In the mouth of a fire nozzle sits a baffle that shapes the jet. Something must hold it on the centreline, inside the stream.
- Upstream: a three-armed support 15 thick, with a 12.5 hole, and an M12 lock nut, 14.4 high, behind it.
- Downstream: the baffle, with an M12 thread 22 deep, set in thread locker. Its foot is 20 across and stands 172 from the support's near face.
- The passage around is 76 wide, narrowing to 68.
- Load: at most 10 bar on the 68 mm throat, pulling the baffle outward.
- It must take up little of the passage and not flutter.
- Water carries grit. One per robot, 100 robots a year.

Pressure on the throat pulls with at most 1 MPa × 3,630 mm² = 3.6 kN. Tension alone would need only a thin rod; flutter calls for more. I take 20 mm bar, nearly eight times as stiff in bending as 12 mm, which still fills only 7% of the 76 mm passage. It also meets the baffle's foot flush.

The 20 mm part is exactly 172 long. Its two shoulders set the baffle's distance, and baffle and lock nut tighten against them, so nothing needs adjusting. The baffle has no lock nut: thread locker keeps it from shaking loose.

Beyond each shoulder is a 4 mm relief of 9.4, so that the threads can draw up fully. This is the weakest section: 3,600 / 69 = 52 MPa. The M12 end for the support is 32 long with its relief and comes 2.6 through the nut; the other is 18 long and stays inside the baffle's thread.

Bright 304 bar resists foul water, and only the ends are turned and threaded.

The part in CadQuery (millimetres):

```python
"""Baffle stem. z runs downstream; the near face of the support (the spider) is at z = 201, the baffle's foot at z = 373."""

import cadquery as cq

SPIDER_Z = 186
SPIDER_T = 15
BAFFLE_Z = 373

low, high = SPIDER_Z + SPIDER_T, BAFFLE_Z

body = (
    cq.Workplane("XY", origin=(0, 0, low))
    .circle(20 / 2)
    .extrude(high - low)
    .edges("%CIRCLE")
    .chamfer(0.5)
)

# 4 mm necks stand out at both ends of the body
necks = cq.Workplane("XY", origin=(0, 0, low - 4)).circle(9.4 / 2).extrude(high - low + 8)

spider_end = (
    cq.Workplane("XY", origin=(0, 0, low - 32))
    .circle(12 / 2)
    .extrude(28)
    .faces("<Z")
    .edges()
    .chamfer(1.2)
)

baffle_end = (
    cq.Workplane("XY", origin=(0, 0, high + 4))
    .circle(12 / 2)
    .extrude(14)
    .faces(">Z")
    .edges()
    .chamfer(1.2)
)

result = body.union(necks).union(spider_end).union(baffle_end)
```
